Design the side plate that carries the free end of a tilting camera cradle.

- It holds one flanged ball bearing: 6 mm outside, 2.5 mm wide, flange 7.2 x 0.6 mm on the outer side. The bearing's axis is the datum, with y fore and aft and z up.
- It hangs from two arches, 1.5 mm thick, at y = ±29.1. Their upright tabs are 6.8 mm high and 1.2 mm long, centred at z = 33, and each is split for an M3 screw driven from outside.
- The arches step outward above z = 40.3, and this part must stay below that.
- The bearing sees 5.5 N in a hard landing and turns ±60°. It must not creep in its seat.
- Used outdoors in dry weather, on an aircraft where mass counts.
- Quantity: 1,000 a year.

Two joints at the top and one bearing at the bottom make a triangle, and the plate follows it. It is 64 mm wide at the arches, and its flanks run down to a rounded end of 9 mm radius, practically concentric with the bearing. That leaves 6 mm of metal round the seat.

It is routed from 1.5 mm 7075-T6 sheet. The load is small; the thickness comes from the 1.2 mm tabs, which must end below the outer face so that the screw heads clamp the plate. The mortises are 8 x 1.6 mm, with a 3.2 mm widening for the screw.

The seat is 5.99 mm for a 6 mm bearing. That is a light press, backed by retaining compound, since so thin a plate gives little grip. A 0.3 mm chamfer on the outer side leads the bearing in until its flange stops it.

Two 15 mm holes lighten the upper part, and the top edge dips to 35 mm between the joints.

The model, in FreeCAD:

```python
"""Idler plate, drawn flat: x is the brief's y, y is its z, and z points outward from the inner face.

The origin lies on the bearing's axis. ROLL_Z and TILT_Z, the height of that axis, are measured from the cradle's underside.
"""

import FreeCAD as App
import Part
from FreeCAD import Vector

ROLL_Z = 36  # centre of the arches
TILT_Z = 32
M3_CLEAR = 3.2
LEAD_IN = 0.3
SHEET = 1.5
CORNER_R = 1
PLATE_CORNER_R = 4
MORTISE_L = 8
MORTISE_W = SHEET + 0.1
JOINT_Z = 29
SIDE_W = 64
SIDE_TOP = 39.5
SIDE_DIP = 35
SIDE_SHOULDER = 27.5
SIDE_HOLE_D = 15
SIDE_HOLE = (11, 21.5)
IDLER_TIP = -15  # where its flanks would meet
IDLER_TIP_R = 9
TOP_W = 54
BOSS = (4.5, 1)  # diameter, height: on the sides of the plate, TOP_W wide, that carries the arches on rollers; one under each roller
BEARING_D = 6
BEARING_W = 2.5
BEARING_SEAT = BEARING_D - 0.01  # in the idler plate: pressed in up to the flange, with retaining compound
FLANGE_T = 0.6
SIDE_PLAY = 0.05  # between each arch and the flanges of its rollers, which are bearings of the same size as this plate's
BOSS_Y = TOP_W / 2 + BOSS[1]
ARCH_GAP = 2 * (BOSS_Y + BEARING_W - FLANGE_T - SIDE_PLAY - SHEET)
ARCH_Y = ARCH_GAP / 2 + SHEET / 2


def round_corners(shape, *corners):
    """Rounds the upright edges of the plate that lie nearest to each (x, y, radius)."""
    for x, y, radius in corners:
        corner = Vector(x, y, SHEET / 2)
        edge = min(shape.Edges, key=lambda e: e.CenterOfMass.distanceToPoint(corner))
        shape = shape.makeFillet(radius, [edge])
    return shape


def both_sides(*corners):
    return [(side * x, *rest) for x, *rest in corners for side in (1, -1)]


def mortise():
    """Takes a tab, and the screw between its prongs."""
    r = MORTISE_W / 2
    end = MORTISE_L / 2 - r
    slot = Part.Wire([
        Part.LineSegment(Vector(-end, -r, 0), Vector(end, -r, 0)).toShape(),
        Part.Arc(Vector(end, -r, 0), Vector(end + r, 0, 0), Vector(end, r, 0)).toShape(),
        Part.LineSegment(Vector(end, r, 0), Vector(-end, r, 0)).toShape(),
        Part.Arc(Vector(-end, r, 0), Vector(-end - r, 0, 0), Vector(-end, -r, 0)).toShape(),
    ])
    slot = Part.Face(slot).extrude(Vector(0, 0, SHEET))
    return slot.fuse(Part.makeCylinder(M3_CLEAR / 2, SHEET)).removeSplitter()


def side_plate(bottom, radius):
    """bottom: the corners of the lower end, from front to rear."""
    half = SIDE_W / 2
    top = Part.Arc(Vector(half, SIDE_TOP, 0), Vector(0, SIDE_DIP, 0), Vector(-half, SIDE_TOP, 0)).toShape()
    points = [(-half, SIDE_TOP), (-half, SIDE_SHOULDER), *bottom, (half, SIDE_SHOULDER), (half, SIDE_TOP)]
    sides = Part.makePolygon([Vector(x, y, 0) for x, y in points])
    plate = Part.Face(Part.Wire([top] + sides.Edges)).extrude(Vector(0, 0, SHEET))
    plate = round_corners(plate, *[(*corner, radius) for corner in bottom], *both_sides((half, SIDE_TOP, CORNER_R), (half, SIDE_SHOULDER, PLATE_CORNER_R)))
    for x, y in both_sides(SIDE_HOLE):
        plate = plate.cut(Part.makeCylinder(SIDE_HOLE_D / 2, SHEET, Vector(x, y, 0)))
    for x, y in both_sides((ARCH_Y, ROLL_Z + JOINT_Z - TILT_Z)):
        upright = mortise().rotated(Vector(0, 0, 0), Vector(0, 0, 1), 90)
        plate = plate.cut(upright.translated(Vector(x, y, 0)))
    return plate


plate = side_plate([(0, IDLER_TIP)], IDLER_TIP_R)

# seat of the MF63ZZ
plate = plate.cut(Part.makeCylinder(BEARING_SEAT / 2, SHEET))
plate = plate.cut(Part.makeCone(BEARING_SEAT / 2, BEARING_SEAT / 2 + LEAD_IN, LEAD_IN, Vector(0, 0, SHEET - LEAD_IN)))

result = plate
Part.show(result)
```
